In an eight-station Geneva drive, this part sits on the motor shaft, drives the wheel 45 degrees a turn and locks it the rest of the time. The datum is the shaft's shoulder, 1 mm above a fixed plate. The shaft is 15 mm across and 22 mm long, with a 5 mm key 18 mm long; the motor gives 15 N m at 30 rpm. The wheel's axis is 80 mm away. The wheel is 148 mm across, lies 24 to 39 mm above the datum, and has eight radial slots between eight hollows of 40 mm diameter centred 80 mm from its axis.

A bought cam follower runs in the slots: 13 mm across, 9 mm wide, on a 5 mm stud 13 mm long with an M5 nut 4.7 mm high. It pushes with up to 350 N. Expect monthly grease and wood dust. Yearly need: 200.

For the roller to enter each slot along its length, it must sit at 80 × sin 22.5° = 30.6 mm. The crank carries it on a disc 80 mm across and 8 mm thick, which leaves the 13 mm stud 5 mm for its nut. A 15 mm boss raises the disc to 1 mm under the wheel, makes room for the nut and gives the key its length.

Above the disc stands the locking segment, 39.96 mm across for the 40 mm hollows. A relief of 75 mm radius, struck from the wheel's axis, lets the wheel's 74 mm horns swing past. It cuts into the bore, which does no harm because the shaft ends 1 mm below it.

One piece keeps segment and roller in step. It is turned from 42CrMo4, then milled and broached. Segment and hollows slide on each other, so it is nitrided; segment, bore and stud hole are ground afterwards. A set screw in the boss bears on the key.

The part in FreeCAD (millimetres):

```python
"""Crank. Boss, disc and locking segment in one; the roller and the keyway lie toward +x."""

import math
import FreeCAD as App
import Part
from FreeCAD import Vector

STATIONS = 8
STEP = 360 / STATIONS
EDGE = 0.5  # chamfer on turned ends and on the mouths of seats
CENTRES = 80
CRANK_R = CENTRES * math.sin(math.radians(STEP / 2))
STUD_D = 5
LOCK_D = 39.96
RELIEF_R = 75
CRANK_BOSS_D = 47
CRANK_BOSS_H = 15
CRANK_D = 80
CRANK_T = 8
LOCK_H = 15
CRANK_FACE = CRANK_BOSS_H + CRANK_T
CRANK_H = CRANK_FACE + LOCK_H
MOTOR_SHAFT = 15
KEY_W = 5
KEYWAY_TO = 9.8
SET_SCREW_Z = 6.5

# half section of the turned body: radius along x, height along z
section = [
    (MOTOR_SHAFT / 2 + EDGE, 0),
    (CRANK_BOSS_D / 2 - EDGE, 0),
    (CRANK_BOSS_D / 2, EDGE),
    (CRANK_BOSS_D / 2, CRANK_BOSS_H),
    (CRANK_D / 2, CRANK_BOSS_H),
    (CRANK_D / 2, CRANK_FACE - EDGE),
    (CRANK_D / 2 - EDGE, CRANK_FACE),
    (LOCK_D / 2, CRANK_FACE),
    (LOCK_D / 2, CRANK_H - EDGE),
    (LOCK_D / 2 - EDGE, CRANK_H),
    (MOTOR_SHAFT / 2, CRANK_H),
    (MOTOR_SHAFT / 2, EDGE),
]
outline = Part.makePolygon([Vector(r, 0, z) for r, z in section + section[:1]])
crank = Part.Face(outline).revolve(Vector(0, 0, 0), Vector(0, 0, 1), 360)

# the relief through which the wheel's horns swing
crank = crank.cut(Part.makeCylinder(RELIEF_R, LOCK_H, Vector(CENTRES, 0, CRANK_FACE)))

keyway = Part.makeBox(KEYWAY_TO, KEY_W, CRANK_H, Vector(0, -KEY_W / 2, 0))
crank = crank.cut(keyway)

stud_hole = Part.makeCylinder(STUD_D / 2, CRANK_H, Vector(CRANK_R, 0, 0))
crank = crank.cut(stud_hole)

set_screw = Part.makeCylinder(6 / 2, CRANK_D / 2, Vector(0, 0, SET_SCREW_Z), Vector(1, 0, 0))
crank = crank.cut(set_screw)

result = crank.removeSplitter()
Part.show(result)
```
